- Holds the plasma of an ion source and lets a 1.8 MHz field through from a coil outside.
- Datum: source axis; depths counted back from the plane of the chamber's open rim.
- Rim: rests on a flat steel ring of 150 mm bore, live at up to 1,200 V.
- Five upright ceramic plates round it, with inner edges at radius 79, centre it. It slides in from the front.
- A gas nozzle, 12 mm across, enters from behind on the axis. Its tip is at depth 90.5 and its side jets at 97.5; they must open inside.
- A coil spring, 15.6 mm inside and 18.4 mm outside, pushes forward at depth 113 with 13 N.
- The wall runs near 460 °C while the steel round it grows and shrinks.
- It is taken out for cleaning.
- 120 a year.

Quartz passes the RF field, stands 460 °C and hardly expands. It is shaped from tube on a glass lathe, annealed, and ground at both ends where it meets the ring and the spring.

At 156 mm outside it has 1 mm of play to the plates. The 3 mm wall puts its inside at 150 mm, level with the ring's bore. It is 104 mm deep, so the floor's inner face lies at 101 mm, 3.5 mm behind the jets.

The wall stays 3 mm all the way round, which suits glass work and even heating. The lower corner is 18 mm outside and 15 mm inside. A 9 mm neck, 14 mm in bore and 20 mm outside, gives the spring a landing and leaves 1 mm round the nozzle. That gap leaks a little gas but lets the chamber lift off freely. There is no flange to chip.

The model, in CadQuery:

```python
"""Discharge chamber. Z runs forward on the source axis from the floor's outer face; the open rim, the brief's datum, is at z = CHAMBER_H."""

import cadquery as cq

CHAMBER_R, CHAMBER_WALL, CHAMBER_H, CHAMBER_CORNER, NECK_BORE, NECK_L = 78, 3, 104, 18, 14, 9


def chamber_body(inset):
    """The solid within the outer face from neck to rim, or within the face that lies so far inside it."""
    neck, side = NECK_BORE / 2 + CHAMBER_WALL - inset, CHAMBER_R - inset
    neck_corner, side_corner = CHAMBER_WALL + inset, CHAMBER_CORNER - inset
    return (
        cq.Workplane("XZ")
        .moveTo(0, -NECK_L)
        .lineTo(neck, -NECK_L)
        .lineTo(neck, inset - neck_corner)
        .tangentArcPoint((neck + neck_corner, inset), relative=False)
        .lineTo(side - side_corner, inset)
        .tangentArcPoint((side, inset + side_corner), relative=False)
        .lineTo(side, CHAMBER_H)
        .lineTo(0, CHAMBER_H)
        .close()
        .revolve(360, (0, 0, 0), (0, 1, 0))
    )


result = chamber_body(0).cut(chamber_body(CHAMBER_WALL))
```
